The lift of our rotary evaporator needs a housing that rises with it and carries the head. Zero is the shell's lower edge, on the column's centre; x right, y back.

It lands on a 94 x 110 mm plate and takes a cap of the same outline, with M4 screws at (±39, ±47). Inside, the fixed rods and their yoke reach 213.3 mm high. A 15 mm gas spring stands at (-24, 38).

A carriage lies against the inside of the front wall, and a handle against the outside. M4 screws through both sit at x = ±19, heights 10 and 84 mm. They alone hold the shell, against 11 N m tipping it forward, the hand's push included.

A 4 mm thick trigger, fitted before the shell goes on from above, sticks out through the front at x = 0. At the front wall its top edge is at 41 mm, and it must be stopped after rising about 3 mm.

It is wiped with ethanol. 1,500 a year.

A closed tube with one section from end to end is a natural extrusion, and 1,500 a year pays for the die. Aluminium keeps the lifted weight down and stands the wiping.

The walls are 2.5 mm. The corners are thickened into solid ports, which take the cap's M4 threads with at least 2 mm of metal round them, so no brackets are needed. They stay clear of the gas spring.

The length is 215 mm, which passes the yoke's screws by 1.7 mm when the lift is down.

The trigger's slot is 6 mm wide and open at the bottom, because the shell is lowered over a trigger that already sticks out. Its round upper end, 45 mm above the edge, stops the trigger's swing.

The handle's screws go through four 4.5 mm holes. Against 11 N m the upper pair pulls with 11,000 / 74 = 149 N, or about 75 N a screw, which M4 carries easily.

The part in build123d (millimetres):

```python
"""Column shell."""

import math
from build123d import *

PITCH = {3: 0.5, 4: 0.7, 5: 0.8, 6: 1, 8: 1.25, 10: 1.5}
Y = Vector(0, 1, 0)
Z = Vector(0, 0, 1)
SIDES = (-1, 1)
BASE_TOP = 25
COLUMN_W, COLUMN_D, COLUMN_WALL, COLUMN_CORNER = 94, 110, 2.5, 5
SOLE_T = 3
CAP_Z = 243
SOLE_TOP = BASE_TOP + SOLE_T
PORTS = [(a * 39, b * 47) for a in SIDES for b in SIDES]
TRIGGER_SLOT = (6, 70)
HANDLE_SCREWS = [(a * 19, z) for a in SIDES for z in (38, 112)]


def corners(points):
    """(x, y), (x, y, radius) for a rounded corner, (x, y, xm, ym) for an arc to here: as a chain of (end, arc's middle or None)."""
    chain = []
    for k, p in enumerate(points):
        here = Vector(*p[:2])
        if len(p) == 3:
            a, b = [(Vector(*q[:2]) - here).normalized() for q in (points[k - 1], points[(k + 1) % len(points)])]
            half = math.acos(a.dot(b)) / 2
            reach = p[2] / math.tan(half)
            chain += [(here + a * reach, None), (here + b * reach, here + (a + b).normalized() * (p[2] / math.sin(half) - p[2]))]
        else:
            chain.append((here, Vector(*p[2:]) if len(p) == 4 else None))
    return chain


def outline(points, plane=Plane.XY):
    chain = corners(points)
    edges = [Edge.make_line(a, b) if mid is None else Edge.make_three_point_arc(a, mid, b)
             for (a, _), (b, mid) in zip(chain[-1:] + chain, chain) if (a - b).length > 1e-6]
    face = Face(Wire(edges))
    return plane * (face if face.normal_at().Z > 0 else -face)


def hole(at, along, d, depth, **more):
    return dict(at=list(Vector(at)), along=list(along), d=d, depth=depth, **more)


def tapped(at, along, m, depth):
    return hole(at, along, round(m - PITCH[m], 1), depth + 4 * PITCH[m], tap=m, tap_depth=depth)


def bores(holes):
    """What these holes take away; threads at their major diameter."""
    cuts = []
    for h in holes:
        mouth = Plane(h["at"], z_dir=h["along"])
        for d, depth in (h.get("ream", h["d"]), h["depth"]), (h.get("tap"), h.get("tap_depth")):
            if d:
                cuts.append(Solid.make_cylinder(d / 2, depth + 0.5, mouth.offset(-0.5)))
        if sink := h.get("countersink"):
            cuts.append(Solid.make_cone(sink / 2 + 0.5, 0, sink / 2 + 0.5, mouth.offset(-0.5)))
    return cuts


def column_plan():
    x, y, c = COLUMN_W / 2, COLUMN_D / 2, COLUMN_CORNER
    quarter = [(x, y - c, 2), (x - c, y, 2)]
    half = quarter + [(-u, v, r) for u, v, r in quarter[::-1]]
    return half + [(-u, -v, r) for u, v, r in half]


def column_room():
    x, y = COLUMN_W / 2 - COLUMN_WALL, COLUMN_D / 2 - COLUMN_WALL
    quarter = [(x, y - 9.5, 1), (x - 9.5, y - 9.5, 4), (x - 9.5, y, 1)]
    half = quarter + [(-u, v, r) for u, v, r in quarter[::-1]]
    return half + [(-u, -v, r) for u, v, r in half]


SHELL_H = CAP_Z - SOLE_TOP
SHELL_HOLES = [*[hole((x, -COLUMN_D / 2, z - SOLE_TOP), Y, 4.5, 5) for x, z in HANDLE_SCREWS], *[tapped((x, y, SHELL_H), -Z, 4, 12) for x, y in PORTS]]

with BuildPart() as shell:
    with BuildSketch():
        add(outline(column_plan()))
        add(outline(column_room()), mode=Mode.SUBTRACT)
    extrude(amount=SHELL_H)
    with BuildSketch(Plane.XZ.offset(COLUMN_D / 2)):
        SlotCenterToCenter(2 * (TRIGGER_SLOT[1] - SOLE_TOP), TRIGGER_SLOT[0], rotation=90)
    extrude(amount=-2 * COLUMN_WALL, mode=Mode.SUBTRACT)
    add(bores(SHELL_HOLES), mode=Mode.SUBTRACT)

result = shell.part
```
